The pan drive of a hanging camera head needs a carrier that drops into the head's body from above and holds the drive by its rear end.

Datum: the ledges that it rests on, on the pan axis.
- Body: a slot 36 x 110 mm over the ledges, with M4 threads at ±8 and ±49 mm; a 90 mm round room between them; 27 mm free above.
- Drive: 79.94 mm across, its rear face 2 mm above the datum. Four M3 threads at 37.25 mm radius, 45° to the slot, 9 mm deep; they start 4 mm under the rear face, below clearance holes in the drive's end plate. The shaft's end and the encoder stand up to 9 mm above the datum; the motor and encoder leads come out on one side and go up.
- Slip ring: a 16 mm capsule hanging into the hollow shaft, with a 30 mm flange and three M2.5 screws at 12 mm radius.
- Load: 250 N down, 21 N m tilting.

Quantity: 12 a year.

The drive's axis must stay true to the body. The ledges keep it upright, and a bored 80 mm pilot, 2 mm deep, centres the drive's rear in the mount. Sideways the ears' screw holes leave 0.25 mm of play each way, so the mount is set with even gaps in the slot before its screws are tightened. It is milled from 6061 in two set-ups.

It is a disc of 84 mm with two ears, 35 x 109 mm overall and 14 mm thick. The ears rest on the ledges, so weight doesn't pull on their screws.

Four M3 x 20 screws pass through 8.5 mm of metal and the drive's 4 mm end plate, which leaves 7.5 mm in the threads. Tilting across a diagonal loads them most: 21 N m adds 21,000 / (2 x 37.25) = 282 N to one screw's 63 N of weight. An M3 stainless screw yields at about 2.2 kN.

Inside, a 64 mm room rises 11 mm and clears the shaft and encoder by 2 mm. The 3 mm roof above it carries the slip ring in a central 16 mm hole. To one side the roof is open, so the motor and encoder leads come straight up. The heads of the drive's and the ears' screws are sunk.

The part in CadQuery (millimetres):

```python
"""Pan mount. z runs up from the drive's output face, so the ledges are at z = 39; the slot runs along y."""

from math import sqrt
import cadquery as cq

CLEAR = {2.5: 2.9, 3: 3.4, 4: 4.5, 5: 5.5, 6: 6.6, 8: 9}
LEAD_IN = 0.5
MOTOR_D, MOTOR_BODY, MOTOR_REAR, MOTOR_SCREW_R = 80, 37, 41, 37.25  # the drive: diameter, top of its housing, top of its end plate, radius of its screws
SHAFT_END = 48
MOUNT_R = 42
MOUNT_ROOM = 32


def counterbore(places, d, sunk):
    """Clearance for a cap screw whose head bears at each place, sunk so far under the surface."""
    return places.cboreHole(CLEAR[d], 2 * d, sunk)


EAR_GRID = (16, 98)
MOUNT_FACE = MOTOR_REAR - 2
PAN_MOUNT_TOP = SHAFT_END + 5
PAN_SCREW_Z = MOTOR_BODY + 12.5


def motor_seat(body, room_to, screw_z, outside):
    """What the rear of the drive needs: pilot, room for the encoder, and four screws."""
    r = MOTOR_D / 2
    room = (
        cq.Workplane("XZ")
        .polyline([
            (0, MOUNT_FACE),
            (r + LEAD_IN, MOUNT_FACE),
            (r, MOUNT_FACE + LEAD_IN),
            (r, MOTOR_REAR),
            (MOUNT_ROOM, MOTOR_REAR),
            (MOUNT_ROOM, room_to),
            (0, room_to),
        ])
        .close()
        .revolve(360, (0, 0, 0), (0, 1, 0))
    )
    screws = (
        body.cut(room)
        .copyWorkplane(cq.Workplane("XY", origin=(0, 0, outside)))
        .polarArray(MOTOR_SCREW_R, 45, 360, 4)
    )
    return counterbore(screws, 3, outside - screw_z)


plan = cq.Workplane("XY", origin=(0, 0, MOUNT_FACE))
ears = plan.rect(35, 109).extrude(PAN_MOUNT_TOP - MOUNT_FACE).edges("|Z").fillet(7)
mount = (
    plan.circle(MOUNT_R)
    .extrude(PAN_MOUNT_TOP - MOUNT_FACE)
    .union(ears)
    .edges("|Z")
    .filter(lambda e: 36 < abs(e.Center().y) < 40)
    .fillet(6)
)
mount = motor_seat(mount, PAN_MOUNT_TOP - 3, PAN_SCREW_Z, PAN_MOUNT_TOP)

window_r = MOUNT_ROOM - 0.5
window_y = sqrt(window_r**2 - 16**2)
window = (
    cq.Workplane("XY", origin=(0, 0, PAN_MOUNT_TOP - 3))
    .moveTo(16, -window_y)
    .threePointArc((window_r, 0), (16, window_y))
    .close()
    .extrude(3)
    .edges("|Z")
    .fillet(3.5)
)

mount = (
    mount.cut(window)
    .copyWorkplane(cq.Workplane("XY", origin=(0, 0, PAN_MOUNT_TOP)))
    .pushPoints([(0, 0)])
    .hole(16)
    .polarArray(12, 0, 360, 3)
    .hole(2.5)
)
result = counterbore(mount.rarray(*EAR_GRID, 2, 2), 4, 7)
```
